Outer shell of the oven door: 563 mm wide, 575 high. Positions are mm (across, up) from its lower latch-side corner.

The window is 190 × 245 about (281, 294). An inner panel lies 41 behind the front, with five screws a side, 23.5 in, 131 apart about mid-height; separate strips hold its top and bottom. Window surround screws: 47, 223, 399 across; 131, 437 up. M4 screws enter the hinge side 26.5 behind the front; 47, 77, 497, 527 up.

Two 3 mm latch arms, 11 high, 14.2 wide overall, pass the front at (26, 310) and swing 12° down about a pivot 24 in front. The shell stops them against 150 N on the lever, 90 below the pivot. The keeper, 24 high, enters behind at (26, 318). Handle screws at (26, 294.5) and (26, 331.5) are driven from behind.

Skin up to 95 °C; 1,000 a year.

A tray folded from one sheet gives the door its face and edges without a seam in front. It is 1 mm DC01 steel, laser-cut and powder-coated, which stands 95 °C.

The sides return behind as 31 mm lips, so the panel's screws have 7.5 mm of metal beyond them. Top and bottom are plain flanges, as separate strips hold the panel there. The side walls lap their ends to close the corners.

The latch slot is 15.2 mm wide, 1 mm more than the arms, and its ends are their stops. The lower end lies 25 × tan 12° + 5.5 / cos 12° = 10.9 mm below the pivot's height. A careless pull puts 150 × 90 / 25 = 540 N on it. Over two 3 mm arms on 1 mm sheet that averages 90 MPa, against a yield of at least 140 MPa.

A notch in the latch-side lip, 46 mm high, admits the keeper. It reaches low enough for a driver to get at both handle screws.

The model, in CadQuery:

```python
"""Door pan. x runs from latch side to hinge side, y rearward, z up; the brief's corner is at x = 117, z = 70, the front at y = -50."""

from math import cos, radians, tan
import cadquery as cq

T = 1
CLEAR = 4
SMALL_PILOT, SMALL_CLEAR = 2.3, 3.2  # ST2.9 and 3 mm screws
M4_CLEAR = 4.5
WIDTH = 680
TOP = 645
SEAM_LOW = 70
MID_X = 398
DOOR_L = 117
DOOR_IN = -9
DOOR_OUT = -50
DOOR_LIP = 31
DOOR_W, DOOR_H = WIDTH - DOOR_L, TOP - SEAM_LOW
DOOR_X, DOOR_Z = DOOR_L + DOOR_W / 2, SEAM_LOW + DOOR_H / 2
WINDOW_W, WINDOW_H, WINDOW_Z = 190, 245, 364
SURROUND_LOW = 187
SURROUND_TOP = 521
HINGE_Y = -4.5
HINGE_Z = (132, 582)
LEAF_HOLE = 19
PLATE_PITCH = 30
LATCH_X, LATCH_Z, PIVOT_Y, LEVER_SWING = 143, 380, -74, 12
KEEPER_H = 24
KEEPER_Z = 388
FORK_W = 14.2
ARM_H = 11
KEEPER_SLOT = 11
FORK_DROP = (DOOR_OUT + T - PIVOT_Y) * tan(radians(LEVER_SWING)) + ARM_H / 2 / cos(radians(LEVER_SWING))


def grid(us, vs):
    return [(u, v) for u in us for v in vs]


def about(middle, pitch, count=2):
    return [middle + pitch * (k - (count - 1) / 2) for k in range(count)]


HINGE_SCREW_Z = [z for middle in HINGE_Z for z in about(middle, PLATE_PITCH)]
DOOR_SCREWS = grid([HINGE_Y - LEAF_HOLE], HINGE_SCREW_Z)
PANEL_X, PANEL_Z = about(DOOR_X, 172, 4), about(DOOR_Z, 131, 5)
PANEL_SCREWS = grid(PANEL_X[::3], PANEL_Z)
SURROUND_SCREWS = grid(about(340, 176, 3), (SURROUND_LOW + 14, SURROUND_TOP - 14))
HOUSING_SCREW_UP = (-15.5, 21.5)
HOUSING_SCREWS = grid([LATCH_X], [LATCH_Z + up for up in HOUSING_SCREW_UP])


def front(y):
    return cq.Workplane("XZ", origin=(0, y, 0))


def block(xs, ys, zs):
    size = [b - a for a, b in (xs, ys, zs)]
    return cq.Workplane("XY").box(*size, centered=False).translate((xs[0], ys[0], zs[0]))


left, right, low, top = DOOR_L, WIDTH, SEAM_LOW, TOP

# front and sides, with a lip along each side
ends = (low + 2 * T, top - 2 * T)
pan = (
    block((left, right), (DOOR_OUT, DOOR_IN), ends)
    .edges("|Z").fillet(2 * T)
    .cut(block((left + T, right - T), (DOOR_OUT + T, DOOR_IN - T), ends).edges("|Z").fillet(T))
    .cut(block((left + DOOR_LIP, right - DOOR_LIP), (DOOR_IN - 2 * T, DOOR_IN + T), (low, top)))
)

# laps that close the corners
for x in (left, right - T):
    pan = pan.union(block((x, x + T), (DOOR_OUT + 3 * T, DOOR_IN - 3 * T), (low, top)))

# front, top and bottom
ends = (left + 2 * T, right - 2 * T)
channel = (
    block(ends, (DOOR_OUT, DOOR_IN), (low, top))
    .faces("<Y").edges("|X").fillet(2 * T)
    .cut(block(ends, (DOOR_OUT + T, DOOR_IN), (low + T, top - T)).faces("<Y").edges("|X").fillet(T))
)
pan = pan.union(channel)

# The window, and the slot that the keeper enters.
window = (
    front(DOOR_OUT + T)
    .center(MID_X, WINDOW_Z)
    .rect(WINDOW_W, WINDOW_H)
    .extrude(T)
    .edges("|Y").fillet(3)
)
pan = pan.cut(window)
pan = pan.cut(block(about(LATCH_X, KEEPER_SLOT), about(DOOR_IN, 4), about(KEEPER_Z, KEEPER_H + 14)))

pan = pan.cut(block(about(LATCH_X, FORK_W + 1), about(DOOR_OUT, 4), (LATCH_Z - FORK_DROP, LATCH_Z + ARM_H / 2)))  # its ends stop the latch
pan = pan.cut(block(about(LATCH_X, KEEPER_SLOT), about(DOOR_IN, 4), (LATCH_Z + HOUSING_SCREW_UP[0] - 3.5, KEEPER_Z)))  # room for the driver

pan = pan.cut(front(DOOR_OUT + T).pushPoints(SURROUND_SCREWS).circle(SMALL_CLEAR / 2).extrude(T))
pan = pan.cut(front(DOOR_OUT + T).pushPoints(HOUSING_SCREWS).circle(CLEAR / 2).extrude(T))
pan = pan.cut(cq.Workplane("YZ", origin=(right, 0, 0)).pushPoints(DOOR_SCREWS).circle(M4_CLEAR / 2).extrude(-T))
pan = pan.cut(front(DOOR_IN).pushPoints(PANEL_SCREWS).circle(SMALL_PILOT / 2).extrude(T))

result = pan
```
